In a restaurant delivery robot, each drive wheel and its gearmotor ride up and down on two upright posts, so that the wheel keeps its grip on uneven floors. Design the post. Heights are from the top of the chassis plate.

- It stands between the chassis plate (4 mm thick, top at 0) and a deck (6 mm thick, underside at 191). Both have 6.6 mm holes for M6 x 16 screws.
- The moving slider has two PTFE-lined wrapped bushes per post, ISO 3547, 12 mm bore, in H7 seats. Their middles are at 19 and 87 in mid travel.
- Travel is 6 mm up and 6 mm down.
- The wheel carries up to 127 N within its travel, and up to 300 N at the upper stop, on the crest of a ramp. It stands 41 mm to the side of the posts, and two posts share the load.
- Dry running, indoors.
- 1,200 a year.

The bushes set the diameter and the surface; the load hardly matters. The wheel's upright load brings 300 N × 41 mm = 12.3 N m. Over 68 mm between bushes and two posts, that puts 90 N on each bush and about 20 MPa of bending in a 12 mm post.

Dry lined bushes need a hard, smooth partner, so I order hardened shafting ground to size and leave its surface alone. The diameter is 11.975 mm ± 0.009, in the middle of f7, which suits these bushes in H7 seats. Only the ends are machined: faced to 191 mm, with 0.5 mm chamfers that lead into the bushes without scraping their lining.

Each end has an M6 thread 15 mm deep. The lower screw reaches 12 mm into the post and the upper one 10 mm, so neither bottoms. Shafting with a hard skin and a softer core can still be tapped there, and 3 mm of wall remains round the thread.

The model, in CadQuery:

```python
"""Guide post."""

import math
import cadquery as cq

HEM_Z = 24
POST_D = 12
POST_FIT = 0.025  # off the post: the middle of f7, the shaft for ISO 3547 wrapped bushes in H7 seats
MID_Z = 215
PITCH = {2.5: 0.45, 3: 0.5, 4: 0.7, 5: 0.8, 6: 1, 8: 1.25}
POINT = math.tan(math.radians(31))  # of a 118 degree drill


def turned(*profile):
    """A solid of revolution about z through (radius, z) points."""
    return cq.Workplane("XZ").polyline(profile).close().revolve(360, (0, 0), (0, 1))


def drill_depth(d, depth):
    return depth + 3 * PITCH[d]


def tapped(d, depth):
    """A blind tapped hole, from z = 0 down."""
    core, deep = (d - PITCH[d]) / 2, drill_depth(d, depth)
    return turned((0, 0), (0, -deep - core * POINT), (core, -deep), (core, -depth), (d / 2, -depth), (d / 2, 0))


POST_THREAD = 15

length = MID_Z - HEM_Z
thread = tapped(6, POST_THREAD)
result = (
    cq.Workplane("XY")
    .circle((POST_D - POST_FIT) / 2)
    .extrude(length)
    .edges("%CIRCLE")
    .chamfer(0.5)
    .cut(thread.translate((0, 0, length)))
    .cut(thread.mirror("XY"))
)
```
